Design the foot of a robot arm: it carries the first turning joint and lets in the supply. Datum: centre of the sole, z up, x toward the supply connector.

- Below: a flat plate with four M8 threads on a 150 mm circle at 45°, and two 6 mm dowels on that circle at ±90°, 6 mm proud.
- Above: the joint's 106 mm spigot, stepped to 105 mm over its last 4.5 mm, enters 14 mm from a rim at z = 94.8. It carries one O-ring on the 105 mm end and one 2 mm below the rim. Ten radial M4 × 8 countersunk screws sit 6 mm below the rim, the first at 18°, with a 5 mm dowel at 0°. An 8 mm rubber band covers them. A face seal runs on the rim, radii 55 to 58.
- Connector: 26 mm square flange seated at x = 87, z = 22; 19.6 mm body, four M2.5 screws on a 19.8 mm square.
- Inside: M4 earth and cable-clamp screws at radius 42, −50° and 20°, driven from above.

Load 200 Nm, IP66, 400 a year.

At 400 a year a sand casting round a core suits this shape: the hollow is 122 mm wide below and narrows to 100 mm under the socket, with two lugs inside. I use A356, milled on the sole, socket, bolt seats, lug seats and connector face, then powder coated with all these and the threads masked: a coat would jam the spigot and insulate the earth screw.

The sole is 173 mm across, so the M8 screws stand outside the hollow. Their seats are 20 mm up, in 18 mm recesses. Tilting by 200 Nm square to the connector's axis or along it pulls two of them with 200 / (2 × 0.106) = 943 N each. With the arm out along a diagonal, the one screw behind it takes 200 / 0.15 = 1333 N, still little for an M8. An O-ring groove at radius 63.5 mm runs inside screws and dowels, so neither needs a seal.

The socket is counterbored 4 mm below the band's groove, which lets the short screws bear close to the spigot.

A boss blends out of the cone to carry the connector. Its roof falls outward at 30° and sheds beer. Both lugs lie under the 100 mm opening, where a driver reaches them.

The model, in build123d:

```python
"""Foot."""

from math import cos, radians, sin, tan
from types import SimpleNamespace as Sizes
from build123d import *

SHOULDER_HEIGHT = 169.2
SHOULDER_STEP = 148.4
PITCH = {2: 0.4, 2.5: 0.45, 3: 0.5, 4: 0.7, 5: 0.8, 6: 1, 8: 1.25, 10: 1.5}
CLEAR = {2: 2.4, 2.5: 2.9, 3: 3.4, 4: 4.5, 5: 5.5, 6: 6.6, 8: 9}
SUNK_HEAD, SUNK_RIM = {3: (5.6, 2), 4: (7.5, 2.5)}, 0.1  # DIN 965: head, key
FACE_GROOVE_W = 2.8
FACE_GROOVE_DEPTH = 1.6
LEAD_IN = 0.5
BUS = ("+48V", "GND", "CANH", "CANL")
MAIN_BUS = 3 * BUS[:2] + BUS
LARGE = Sizes(
    name="Large", r=60.5, leg=74, step=SHOULDER_STEP, wall=5,
    rim=19.5, crown=(-13, 58), crown_r=43, crown_tilt=17, dome=4, cap_wall=2.4, cap_seat=59, flute_l=17, cap_screw=10, post_r=37.5, post_angle=78,
    rib_r=(47.5, 52.1), rib_z=-5, output_bolts=16,
    band_w=8, seam_at=6, socket_r=53, socket_depth=14, seam_screws=10, seam_screw=8, seam_sink=4, seam_dowel=(5, 12),  # socket
    bolt=4, bolts=12, case_r=51, case_screw=35, output_r=38.5, output_screw=20,
    gear_r=55, race_r=46, spline_r=42.5, cup_r=31, gear_z=(-78, -69, -51, -48), cam_w=9,  # size 25 hat gear
    shelf_z=(-44, -35), barrel_r=46.5,
    stator_r=40, gap_r=25, stack_z=(-38, -13), winding=4,
    bearing=(25, 37, 7), front_bearing_z=-52, preload_t=0.45, seat_r=14, bore_r=10, tube_r=9.5, tube_bearing=(17, 23, 4), shaft_ring=(23.9, 28.3, 1.2),
    brake_z=(-12, -10, -7.5, -4.5, -2), hub_r=18.5, hub_flat=17.5, brake_r=25, tooth_r=31.5, clutch_spring=(38, 47, 0.8),
    plate_z=(-1, 2, 9), plate_screw=(3, 12), pin_r=29, solenoid=(16, 15, 10, 5), leads_hole=6,
    code_r=20, code_h=3, code_hub_h=4, set_screw=(2.5, 4), post=3, spacer_h=20, post_h=12, board_r=45,
    cam_flat=11.3, cam_ring=(22.9, 27.3, 1.2), motor_seal=(25, 35, 4), output_seal=(22, 28, 4), bridge_x=10, bundle_r=2.3,
    bus=MAIN_BUS, tube_plug=(20, 113, 180), branch_plug=(29, 35, 180), lead_lengths=(87, 42, 58), lead_h=25, tube_lead=33, branch_lead=47)
BAND_T = 1
LAND_STEP = 0.4
HEAD_SINK = 0.05
NOSE_L = 4.5
DOWEL_PLAY, DOWEL_FLOAT = 0.02, 0.5  # across a dowel's slot and along it
LEDGE = 3  # the shoulder that a spigot stops on
FOOT_R, FOOT_RIM_H, FOOT_CONE_H, FOOT_ROOM_R = 86.5, 10, 57, 61
FOOT_H = SHOULDER_HEIGHT - LARGE.step + LARGE.leg
FOOT_BOLT_R, FOOT_SEAT_H, FOOT_RECESS_D = 75, 20, 18
SOLE_SEAL_R = 63.5
CLAMP_ANGLE = 20
BOSS_W, BOSS_H, BOSS_FACE, INLET_H, INLET_D, INLET_SEAT_D, INLET_SCREWS = 42, 43, 89, 22, 20, 36, 19.8  # M23 flange socket
BOSS_SLOPE, BOSS_DRAFT, BOSS_BLEND = 30, 1.5, 5
LUG_R = 42
EARTH_ANGLE = -50
LUG_H = 8
LUG_W = 10
LUG_SEAT_D = 14
DOWN = (Align.CENTER, Align.CENTER, Align.MAX)
ACROSS = Location(Plane((0, 0, 0), x_dir=(0, 0, 1), z_dir=(1, 0, 0)))  # turns z onto x
FLIP = Rot(180, 0, 0)


def polar(r, angle, z=0):
    return Vector(r * cos(radians(angle)), r * sin(radians(angle)), z)


def circle_of(count, r, z, offset=0.5):
    """Places on a bolt circle."""
    return [Rot(0, 0, (k + offset) * 360 / count) * Pos(r, 0, z) for k in range(count)]


def outline(corners, plane=Plane.XZ):
    """A closed sketch. A corner's third number rounds it; a negative one chamfers it."""
    with BuildSketch(plane, mode=Mode.PRIVATE) as sketch:
        with BuildLine():
            Polyline([corner[:2] for corner in corners], close=True)
        make_face()
        for u, v, size in (corner for corner in corners if len(corner) == 3):
            vertex = sketch.vertices().sort_by_distance((u, v, 0))[0]
            if size > 0:
                fillet(vertex, size)
            else:
                chamfer(vertex, -size)
    return sketch.sketch


def ring_section(inner_r, outer_r, z0, z1, edge=0):
    return outline([(r, z, -edge) if edge else (r, z) for r, z in ((inner_r, z0), (outer_r, z0), (outer_r, z1), (inner_r, z1))])


def ring(inner_r, outer_r, z0, z1, edge=0, mode=Mode.ADD):
    revolve(ring_section(inner_r, outer_r, z0, z1, edge), Axis.Z, mode=mode)


def drill(places, d, depth):
    with Locations(*places):
        Cylinder(d / 2, depth, align=DOWN, mode=Mode.SUBTRACT)


def counterbore(seats, d, depth, head_d, head_room):
    """A clearance hole under each screw seat, and room for the head over it."""
    drill(seats, CLEAR[d], depth)
    drill([seat * FLIP for seat in seats], head_d, head_room)


def tap(places, d, depth):
    """A blind thread, drilled two pitches deeper."""
    drill(places, d, depth)
    drill(places, d - PITCH[d], depth + 2 * PITCH[d])


def dowel_slot(place, d, depth):
    """Fits a dowel closely across the place's x, and lets it float along x."""
    with BuildSketch(place, mode=Mode.PRIVATE) as slot:
        SlotCenterToCenter(DOWEL_FLOAT, d + DOWEL_PLAY)
    extrude(slot.sketch, -depth, mode=Mode.SUBTRACT)


def seam_places(s, r):
    """The radial screws of a seam. z = 0 is the socket's end face, and the socket lies below it."""
    return [place * ACROSS for place in circle_of(s.seam_screws, r, -s.seam_at)]


def seam_dowel_place(s, r):
    """The radial dowel that keys a seam. It goes in before the screws, through a slot in the socket, so the spigot still stops on its face."""
    return Pos(r, 0, -s.seam_at) * ACROSS


def band_span(s):
    """The band covers the screws, and so lies 2 mm off the socket's end"""
    return -s.seam_at - s.band_w / 2, -s.seam_at + s.band_w / 2


def band_groove(s):
    return ring_section(s.r - BAND_T, s.r, *band_span(s))


def collar_l(s):
    return -band_span(s)[0]


def countersink_d(s):
    return SUNK_HEAD[s.bolt][0] + 2 * (SUNK_RIM + HEAD_SINK)


def countersink_top(s):
    """The radius at which a seam's countersinks begin. A thick socket is counterbored, so that the heads bear close to the spigot"""
    return s.r - BAND_T - s.seam_sink


def nose_r(s):
    """A seam steps down behind its cross holes, so that the deep O-ring passes them untouched."""
    return s.socket_r - LEAD_IN


def socket_corners(s):
    step = NOSE_L - s.socket_depth
    return [(s.socket_r + LEAD_IN, 0), (s.socket_r, -LEAD_IN), (s.socket_r, step), (nose_r(s), step - LEAD_IN), (nose_r(s), -s.socket_depth)]


def socket(s, seam):
    """The female half of a seam: its bore, the seam ring's groove, and under that the countersinks and the dowel's slot."""
    run_out = 0 if s.seam_sink else HEAD_SINK
    start_r, sink_r = s.r - BAND_T + HEAD_SINK, countersink_d(s) / 2 + run_out
    screws = [seam * place for place in seam_places(s, start_r)]
    revolve(seam * outline([(0, 0), *socket_corners(s), (0, -s.socket_depth)]), Axis(seam), mode=Mode.SUBTRACT)
    revolve(seam * band_groove(s), Axis(seam), mode=Mode.SUBTRACT)
    drill(screws, CLEAR[s.bolt], s.r - s.socket_r)
    if s.seam_sink:
        drill(screws, countersink_d(s), start_r - countersink_top(s))
    with Locations(*[seam * place for place in seam_places(s, countersink_top(s) + run_out)]):
        Cone(1, sink_r, sink_r - 1, align=DOWN, mode=Mode.SUBTRACT)
    dowel_slot(seam * seam_dowel_place(s, start_r), s.seam_dowel[0], s.r - s.socket_r)


def foot_bolt_places(z):
    return circle_of(4, FOOT_BOLT_R, z)


def foot_dowel_places(z):
    return circle_of(2, FOOT_BOLT_R, z)


INLET = Pos(BOSS_FACE - 2, 0, INLET_H) * ACROSS


def inlet_screw_places(lift=0):
    return [Pos(x * INLET_SCREWS / 2, y * INLET_SCREWS / 2, lift) for x in (-1, 1) for y in (-1, 1)]


def foot_body():
    """The cone, and the socket's boss blended into it."""
    ends, neck = (LARGE.r - 20, BOSS_FACE + 2 * BOSS_BLEND), FOOT_H - collar_l(LARGE)
    roof = [(x, BOSS_H + (BOSS_FACE - x) * tan(radians(BOSS_SLOPE))) for x in ends]
    with BuildPart(mode=Mode.PRIVATE) as boss:
        extrude(outline([*((x, -5) for x in ends), *roof[::-1]]), BOSS_W / 2, both=True, taper=BOSS_DRAFT)
        fillet(boss.edges().group_by(Axis.Y)[0] + boss.edges().group_by(Axis.Y)[-1], 2.5)
        split(bisect_by=Plane.XY)
    with BuildPart(mode=Mode.PRIVATE) as body:
        revolve(outline([(0, 0), (FOOT_R, 0), (FOOT_R, FOOT_RIM_H, 3), (LARGE.r, FOOT_CONE_H, 25), (LARGE.r, neck), (0, neck)], Plane.YZ), Axis.Z)
        add(boss.part)
        fillet([edge for edge in body.edges(Select.NEW) if edge.center().Z > 1 and abs(edge.center().Y) > 1], BOSS_BLEND)
        for side in (1, -1):
            split(bisect_by=Plane((BOSS_FACE, 0, 0), z_dir=polar(1, side * BOSS_DRAFT)), keep=Keep.BOTTOM)
        fillet([edge for edge in body.faces().group_by(Axis.X, tol_digits=2)[-1].edges() if edge.center().Z > 1 and abs(edge.center().Y) > 1], 1.5)
    return body.part


EARTH, CLAMP = (Rot(0, 0, angle) * Pos(LUG_R, 0, LUG_H) for angle in (EARTH_ANGLE, CLAMP_ANGLE))


def foot_room(past=0):
    """The cored hollow, less the lugs for the earth screw and the cable clamp."""
    neck_r, ledge_r, ledge_z = LARGE.r - LARGE.wall - 1, LARGE.socket_r - LEDGE, FOOT_H - LARGE.socket_depth - LEDGE
    with BuildPart(mode=Mode.PRIVATE) as room:
        revolve(outline([(0, -past), (FOOT_ROOM_R, -past), (FOOT_ROOM_R, BOSS_H, 10), (neck_r, FOOT_CONE_H, 10), (neck_r, ledge_z - 6, 3),
                         (ledge_r, ledge_z), (ledge_r, FOOT_H + past), (0, FOOT_H + past)]), Axis.Z)
        with BuildSketch(*[lug * Pos(0, 0, 1.6) for lug in (EARTH, CLAMP)]):
            SlotCenterPoint((FOOT_ROOM_R - LUG_R, 0), (0, 0), LUG_W)
        extrude(amount=-LUG_H - 3.1, mode=Mode.SUBTRACT)
    return room.part


with BuildPart() as foot:
    add(foot_body())
    ring(0, LARGE.r - LAND_STEP, FOOT_H - collar_l(LARGE), FOOT_H)
    add(foot_room(), mode=Mode.SUBTRACT)
    drill([EARTH * FLIP, CLAMP * FLIP], LUG_SEAT_D, 2)
    drill([EARTH, CLAMP], 4, LUG_H)
    socket(LARGE, Pos(0, 0, FOOT_H))
    counterbore(foot_bolt_places(FOOT_SEAT_H), 8, FOOT_SEAT_H, FOOT_RECESS_D, 40)
    drill([place * FLIP for place in foot_dowel_places(0)], 6.05, 8)
    ring(SOLE_SEAL_R, SOLE_SEAL_R + FACE_GROOVE_W, 0, FACE_GROOVE_DEPTH, mode=Mode.SUBTRACT)
    drill([INLET], INLET_D, 35)
    drill([INLET * FLIP], INLET_SEAT_D, 3)
    tap([INLET * place for place in inlet_screw_places()], 2.5, 7)

result = foot.part
```
